We need the driven pulley for a belt-driven Roots blower, 400 a year. Three SPB V-belts from a motor beside the blower bring up to 165 N·m, at up to 2000 rpm.

The pulley overhangs its bearing. Count the belts' pull on the shaft as 1.8 times their effective force, and keep it below 3000 N. The closer the belts run to the bearing, the less the shaft bends.

Interfaces, from the end of the shaft's sleeve (z 0, outward positive):

- Sleeve: a ring 40 to 46.4 mm in diameter, against which the pulley is clamped.
- Shaft: 38 mm, ending at z 58, with an M12 thread in its end.
- Key: 10 × 8 × 50 mm with round ends, z 4 to 54, standing 3 mm out of the shaft.
- End bolt: washer 50 × 10 mm, lock washer 2.5 mm, head 7.5 mm.

The blower's length limit allows the pulley to reach z 153. The plant room is damp.

The limit on shaft load sets the diameter. At 200 mm datum diameter the effective force is 165 / 0.1 = 1650 N, and 1.8 times that is 2970 N. A 160 mm pulley would give 3710 N.

- **Rim:** three 38° grooves at 19 mm pitch fit in 63 mm. The rim starts level with the sleeve's end, so the belts' middle is only 31.5 mm out. About 11 mm of iron remains under the outer grooves, and a 15 mm web supports the rim near its middle.
- **Hub:** the key presses with 165 / 0.019 = 8.7 kN on 40 × 3 mm, or 72 MPa. The bore is 59 mm long, 1 mm more than the shaft reaches, so the washer clamps the hub and not the shaft. A recess 20 mm deep takes washer, lock washer and bolt head, and nothing stands out of the turning hub.

Grey iron is sand cast with a drafted rim and hub. Turning cuts the grooves from the solid rim, the keyway is broached, and the pulley is balanced.

Bare iron would rust in the damp plant room, so the pulley is painted after balancing, with grooves, bore, keyway and clamped faces masked. The running belts keep the grooves bright, and the bore is greased when the pulley is fitted.

The model, in FreeCAD:

```python
"""Pulley, painted except in grooves, bore and keyway and on the clamped faces."""

import math

import FreeCAD as App
import Part
from FreeCAD import Vector

EDGE_BREAK = 0.4
CAST_BREAK = 1
PULLEY_OD = 207
PULLEY_W = 63
GROOVES, GROOVE_PITCH, GROOVE_W, GROOVE_DEPTH, GROOVE_ANGLE = 3, 19, 16.4, 17.5, 38
HUB_D, HUB_L = 68, 79
PULLEY_RIM_R, PULLEY_WEB, HUB_RECESS_D, HUB_SEAT_L = 76, 15, 52, 59
HUB_STEP_D, HUB_STEP_Z = 74, PULLEY_W + EDGE_BREAK  # where the turned hub meets the cast one
PULLEY_BORE = 38
KEY_B = 10
KEY_IN_HUB = 3.3


def outline(*corners):
    """A polygon; a third number rounds that corner."""
    points = [Vector(c[0], 0, c[1]) for c in corners]
    ends, edges = [], []
    for i, corner in enumerate(corners):
        start = end = points[i]
        if len(corner) == 3:
            radius = corner[2]
            back = (points[i - 1] - points[i]).normalize()
            ahead = (points[(i + 1) % len(points)] - points[i]).normalize()
            half = back.getAngle(ahead) / 2
            start = points[i] + back * (radius / math.tan(half))
            end = points[i] + ahead * (radius / math.tan(half))
            middle = points[i] + (back + ahead).normalize() * (radius / math.sin(half) - radius)
            edges.append(Part.Arc(start, middle, end).toShape())
        ends.append((start, end))
    edges += [Part.makeLine(ends[i - 1][1], ends[i][0]) for i in range(len(ends))]
    return Part.Face(Part.Wire(Part.sortEdges(edges)[0]))


def mirrored(*corners):
    """The corners, and their images across the first axis."""
    return [*corners, *[(c[0], -c[1], *c[2:]) for c in reversed(corners)]]


def turned(*corners):
    """A section of (radius, height) corners, revolved about z."""
    return outline(*corners).revolve(Vector(0, 0, 0), Vector(0, 0, 1), 360)


GROOVE_AT = [PULLEY_W / 2 + (k - (GROOVES - 1) / 2) * GROOVE_PITCH for k in range(GROOVES)]
GROOVE_FLOOR = GROOVE_W - 2 * GROOVE_DEPTH * math.tan(math.radians(GROOVE_ANGLE / 2))


def pulley_section(stock=0):
    """Hub, web and rim, with stock on the faces that are turned."""
    hub, rim, web, lean = HUB_D / 2, PULLEY_OD / 2 + stock, (PULLEY_W - PULLEY_WEB) / 2, 2
    inner_rim = [(PULLEY_RIM_R - lean, web, 5), (PULLEY_RIM_R, CAST_BREAK), (PULLEY_RIM_R + CAST_BREAK + stock, -stock), (rim, -stock)]
    return [(0, -stock), (hub - CAST_BREAK - stock, -stock), (hub, CAST_BREAK), (hub + lean, web, 5),
            *inner_rim, *[(r, PULLEY_W - z, *fillets) for r, z, *fillets in inner_rim[::-1]],
            (hub + lean + 2, PULLEY_W - web, 5), (HUB_STEP_D / 2, HUB_STEP_Z), (hub + stock, HUB_STEP_Z + stock), (hub + stock, HUB_L + stock), (0, HUB_L + stock)]


pulley = turned(*pulley_section())

groove = mirrored((-GROOVE_DEPTH, -GROOVE_FLOOR / 2), (0, -GROOVE_W / 2))
for z in GROOVE_AT:
    pulley = pulley.cut(turned(*[(PULLEY_OD / 2 + x, z + y) for x, y in groove]))

pulley = pulley.cut(Part.makeCylinder(PULLEY_BORE / 2, HUB_L))
pulley = pulley.cut(Part.makeCylinder(HUB_RECESS_D / 2, HUB_L - HUB_SEAT_L, Vector(0, 0, HUB_SEAT_L)))

circles = [e for e in pulley.Edges if isinstance(e.Curve, Part.Circle)]
pulley = pulley.makeChamfer(EDGE_BREAK, [e for e in circles if round(2 * e.Curve.Radius, 1) in (PULLEY_OD, HUB_STEP_D) or e.Curve.Center.z > HUB_L - 1])

pulley = pulley.cut(Part.makeBox(PULLEY_BORE / 2 + KEY_IN_HUB, KEY_B, HUB_SEAT_L, Vector(0, -KEY_B / 2, 0)))

result = pulley
Part.show(result)
```
